Children change the battery of this palm-sized aircraft themselves, through a door in its belly. Datum: floor under the centre, x forward, y left, z up; mm.

- Bay mouth at z 0.8: x ±21.8, y -10.7 to 15.6, corners R1; the left corners are cut off by R26.7 arcs about (±34, 34). A fixed lug fills x above 17, y above 9.9.
- Hinge pin: 1 across, along y, at x 19.2, z 2.8.
- Catch: a window in the rear wall, y 5.3 to 9.3, z 2.55 to 5.25.
- The cell, 20 wide, rests on the door at z 2.2. Behind it, walls hang down to z 5.2.
- Opens without tools, past a right angle, and stays attached.
- Nothing may hang below the mouth.
- Holds a 9.6 g battery with its connector in 1 m falls.
- 100,000 a year.

The door needs a hinge and a spring catch, and polypropylene lets me mould both into one 1.4 mm plate.

The latch is an arm along the rear edge, 2.4 mm thick and 4.2 mm high, bending over 13.3 mm. Its barb bites 0.7 mm into the window. Drawing it back strains the root by 1.5 x 2.4 x 0.7 / 13.3² = 1.4 %. A rib 1.35 mm away stops it from being bent too far. The fingernail reaches it in a notch 4.5 mm wide, sunk behind the bay's rim so that nothing catches on the floor.

Closed hinge eyes would need a side core. Instead, two knuckles arch over the pin and are open below, while the plate beside them passes under it. Together they trap the pin, and the mould still opens straight.

The outline keeps 0.25 mm from the bay. It stands further off at the front wall, the lug and the front flank, and the front right corner is chamfered 1.2 mm, so that the door swings clear.

The part in CadQuery (millimetres):

```python
"""Battery door."""

import cadquery as cq

ROTOR = 34  # x and y of each rotor axis
BAY_END, BAY_W = 21.8, 21.4  # inside, at the mouth
BAY_SIDE, BAY_FLANK_R = 15.6, 26.7  # on the left it widens into a channel for the connector
BAY_BOTTOM = 0.8
BAY_CORNER = 1
DOOR_T, DOOR_GAP = 1.4, 0.25
DOOR_TOP = BAY_BOTTOM + DOOR_T
HINGE_D = 1
HINGE_PLAY = 0.2
HINGE_X = 19.2
HINGE_Z = DOOR_TOP + (HINGE_D + HINGE_PLAY) / 2
LUG_X = 17
LUG_Y = 9.9
KNUCKLE_Y, KNUCKLE_W, KNUCKLE_R = 7.2, 3, 1.5
DOOR_FRONT, DOOR_REAR = HINGE_X + KNUCKLE_R, DOOR_GAP - BAY_END
SWING_GAP = 0.8
DOOR_CORNER = 1.2  # chamfer of the front right corner
LATCH_T = 2.4
LATCH_ROOT, LATCH_CATCH, LATCH_TOP = -6, 2.8, 5
LATCH_SLOT, LATCH_RIB = 1.35, 0.8
BARB_Y = 7.3
BARB_W = 3
BARB_BITE = 0.7
NAIL_W, NAIL_DEPTH = 4.5, 1  # notch for a fingernail, behind the bay's rim


def block(x0, x1, y0, y1, z0, z1):
    return cq.Workplane(origin=(x0, y0, z0)).box(x1 - x0, y1 - y0, z1 - z0, centered=False)


def bay_outline(outset):
    """The battery bay's plan, as thick as the door: the cell's room, and the connector's channel between the left rings."""
    end = BAY_END + outset
    flanks = (
        cq.Workplane(origin=(0, 0, BAY_BOTTOM))
        .pushPoints([(ROTOR, ROTOR), (-ROTOR, ROTOR)])
        .circle(BAY_FLANK_R - outset)
        .extrude(DOOR_T)
    )
    return (
        block(-end, end, -BAY_W / 2 - outset, BAY_SIDE + outset, BAY_BOTTOM, DOOR_TOP)
        .cut(flanks)
        .edges("|Z")
        .fillet(BAY_CORNER + outset)
    )


def arch(y, r, foot):
    """A knuckle's width of a round-topped arch about the hinge."""
    return (
        cq.Workplane("XZ", origin=(0, y, 0))
        .moveTo(HINGE_X - r, HINGE_Z)
        .lineTo(HINGE_X - r, foot)
        .lineTo(HINGE_X + r, foot)
        .lineTo(HINGE_X + r, HINGE_Z)
        .threePointArc((HINGE_X, HINGE_Z + r), (HINGE_X - r, HINGE_Z))
        .close()
        .extrude(KNUCKLE_W / 2, both=True)
    )


latch_end, slot_x = BARB_Y + BARB_W / 2, DOOR_REAR + LATCH_T

# room to swing past the front wall, the lug and the flank
front = block(DOOR_FRONT, DOOR_FRONT + BAY_END, -BAY_SIDE, BAY_SIDE, BAY_BOTTOM, DOOR_TOP)
lug = (
    block(LUG_X - SWING_GAP, BAY_END + 1, LUG_Y - DOOR_GAP, BAY_SIDE, BAY_BOTTOM, DOOR_TOP)
    .edges("|Z")
    .fillet(0.5)
)
flank = (
    cq.Workplane(origin=(0, 0, BAY_BOTTOM))
    .center(ROTOR, ROTOR)
    .circle(BAY_FLANK_R + SWING_GAP)
    .extrude(DOOR_T)
)
door = bay_outline(-DOOR_GAP).cut(front).cut(lug).cut(flank)

# the front right corner is cut back, so that it swings clear of the bay's round corner
door = door.edges("|Z and >X").edges("<Y").chamfer(DOOR_CORNER)

# latch: a bar, slotted into a springy arm and a rib that stiffens its root and limits its travel
bar = block(
    DOOR_REAR, slot_x + LATCH_SLOT + LATCH_RIB, LATCH_ROOT - 3, latch_end, DOOR_TOP, LATCH_TOP
)
slot = (
    block(slot_x, slot_x + LATCH_SLOT, LATCH_ROOT, BAY_SIDE, BAY_BOTTOM, BAY_BOTTOM + LATCH_TOP)
    .edges("|Z")
    .fillet(0.6)
)
beyond = block(
    slot_x + LATCH_SLOT - 2 * LATCH_T, slot_x + LATCH_SLOT,
    latch_end, latch_end + BAY_SIDE,
    BAY_BOTTOM, BAY_BOTTOM + LATCH_TOP,
)
door = door.union(bar).cut(slot).cut(beyond)

tip = -BAY_END - BARB_BITE
barb = (
    cq.Workplane("XZ", origin=(0, BARB_Y, 0))
    .polyline([(DOOR_REAR, LATCH_CATCH), (DOOR_REAR, LATCH_TOP), (tip, LATCH_CATCH + 0.25), (tip, LATCH_CATCH)])
    .close()
    .extrude(BARB_W / 2, both=True)
)
# the notch under the barb, in which a fingernail draws the latch forward
nail_notch = block(DOOR_REAR, DOOR_REAR + NAIL_DEPTH, latch_end - NAIL_W, latch_end, 0, LATCH_CATCH)
door = door.union(barb).cut(nail_notch)

# two knuckles that arch over the hinge pin; the plate beside them bears on it from below
for y in (-KNUCKLE_Y, KNUCKLE_Y):
    door = door.union(arch(y, KNUCKLE_R, DOOR_TOP))
    door = door.cut(arch(y, (HINGE_D + HINGE_PLAY) / 2, BAY_BOTTOM))

result = door
```
